The control cabinet of a floor-standing machine has two open frames. Each needs four horizontal members from left to right: front and rear, top and bottom.

- Each member closes the 465 mm between two upright posts of 30 mm square steel tube, and stays joined to them for good.
- Its faces lie flush with the posts, because covers and a deck lie flat across both.
- At two of the eight places a 4.2 mm tapping screw enters from the front, for a door and for a door catch. It sits 64 mm from the left post's face and 15 mm above the member's underside.
- Load: a person leaning with 500 N at mid-span.
- Indoor use, painted with the frame.
- 192 a year. The fitters should not have to sort variants.

Flush faces and a permanent joint to steel posts point to the same 30 mm square tube, in S235, sawn square to 465 mm and welded in.

A 1.5 mm wall is enough. As a simple beam it sees 500 x 465 / 4 = 58 N·m. The section modulus is about 1,500 mm³, so the stress is about 39 MPa against a yield of 235 MPa.

The tapping screw needs a 3.4 mm pilot hole, drilled in a jig through the front wall only, 64 mm from the left end. It lies at mid-height, on the neutral axis for a load from above, so it costs no strength there.

Only two of the eight members use the hole. I drill all of them alike: one spare hole costs less than a second part number and a chance of welding in the wrong rail.

The part in CadQuery (millimetres):

```python
"""Cabinet rail. x = 0 is the outer face of the left post, so the rail starts at x = 30; y = 0 and z = 0 lie on its centre line."""

import cadquery as cq

PILOT = 3.4  # for ST4.2 tapping screws
TUBE = 30
TUBE_WALL = 1.5
TUBE_R = 2.5
BAY = 525
SKIN = 1
CABINET_X = -2 * BAY - SKIN
DOOR_SCREW_X = -957


def side(x):
    """Workplane with y and z; it extrudes to the right."""
    return cq.Workplane("YZ").workplane(offset=x)


def bar(width, r):
    """Square bar with rounded long edges, as long as the rail."""
    return side(TUBE).rect(width, width).extrude(BAY - 2 * TUBE).edges("|X").fillet(r)


tube = bar(TUBE, TUBE_R).cut(bar(TUBE - 2 * TUBE_WALL, TUBE_R - TUBE_WALL))
screw_hole = (
    cq.Workplane("XZ")
    .center(DOOR_SCREW_X - CABINET_X, 0)
    .circle(PILOT / 2)
    .extrude(TUBE)
)

result = tube.cut(screw_hole)
```
